- The part holds a hydraulic shock absorber that catches an air bearing table at the end of its travel.
- Datum: centreline of the granite base, at its end face, on the floor of a recess; x sideways, y inward, z up.
- The recess is 112 long and reaches to x 122. Keep x below 48 free for cables and the table's nose.
- The floor has four M8 threads, 20 deep, at x 68 and 94, y 51 and 91.
- Absorber: M12x1, 85 long, axis at x 81, z 89, tip at y 105. Its thread runs from 22 behind the tip to its rear end; a lock nut goes with it.
- With the absorber pressed in, the table reaches y 93, with its underside at z 60.
- Load: 20 J over a 12 stroke, a mean of 1,670 N outward.
- Two stand at each end of the base: 48 a year.

The absorber's push acts 89 mm above the floor and tips the post outward. So the upright stands at the outer end, and a 102 mm foot runs inward. The screws then lie 48 and 88 mm from the edge it would tip over, and the inner pair takes about 650 N each.

The upright is 35 mm thick for the sake of the thread. The absorber's rear end lies 17 mm inside the post's outer face, which leaves 18 mm engaged; a 20 mm upright would hold only 3 mm. Strength is no issue: at the root, 1,670 x 61 / (52 x 35² / 6) = 10 N/mm².

The foot is 28 mm high, so the table passes 32 mm above it, and the screw heads are sunk into it.

At 48 a year it is milled from 6061 aluminium. The L is cut as one outline with the post on its side, then anodised. No end mill can cut a sharp inner corner that way, so the corner has a 5 mm radius, which ends 1 mm short of the counterbores.

The model, in CadQuery:

```python
"""Stop post. Its origin, the middle of its outer lower edge, lies at x 81, y 3, z 0 from the brief's datum."""

import cadquery as cq

SIDES = (-1, 1)
CLEAR = {2: 2.4, 3: 3.4, 4: 4.5, 5: 5.5, 6: 6.6, 8: 9, 10: 11, 12: 13.5}
COUNTERBORE = {2: 4.4, 3: 6, 4: 8, 5: 9.5, 6: 11, 8: 14, 10: 18, 12: 20}
STOP_W = 52
STOP_T = 35
STOP_H = 101
STOP_FOOT_L, STOP_FOOT_H, STOP_AXIS_Z = 102, 28, 89
STOP_CORNER_R = 5  # ends 1 short of the counterbores
STOP_SCREWS = [(s * 13, y) for s in SIDES for y in (48, 88)]

post = (
    cq.Workplane("YZ")
    .polyline([(0, 0), (STOP_FOOT_L, 0), (STOP_FOOT_L, STOP_FOOT_H), (STOP_T, STOP_FOOT_H), (STOP_T, STOP_H), (0, STOP_H)])
    .close()
    .extrude(STOP_W / 2, both=True)
)

# Counterbored screw holes, down through the foot
post = (
    post.copyWorkplane(cq.Workplane("XY", origin=(0, 0, STOP_FOOT_H)))
    .pushPoints(STOP_SCREWS)
    .cboreHole(CLEAR[8], COUNTERBORE[8], 9)
)

# M12 x 1 thread for the stop, drawn plain
post = (
    post.copyWorkplane(cq.Workplane("XZ"))
    .pushPoints([(0, STOP_AXIS_Z)])
    .hole(12, STOP_T)
)

# The inner corner's radius, for the end mill
post = post.edges(cq.NearestToPointSelector((0, STOP_T, STOP_FOOT_H))).fillet(STOP_CORNER_R)

result = post
```
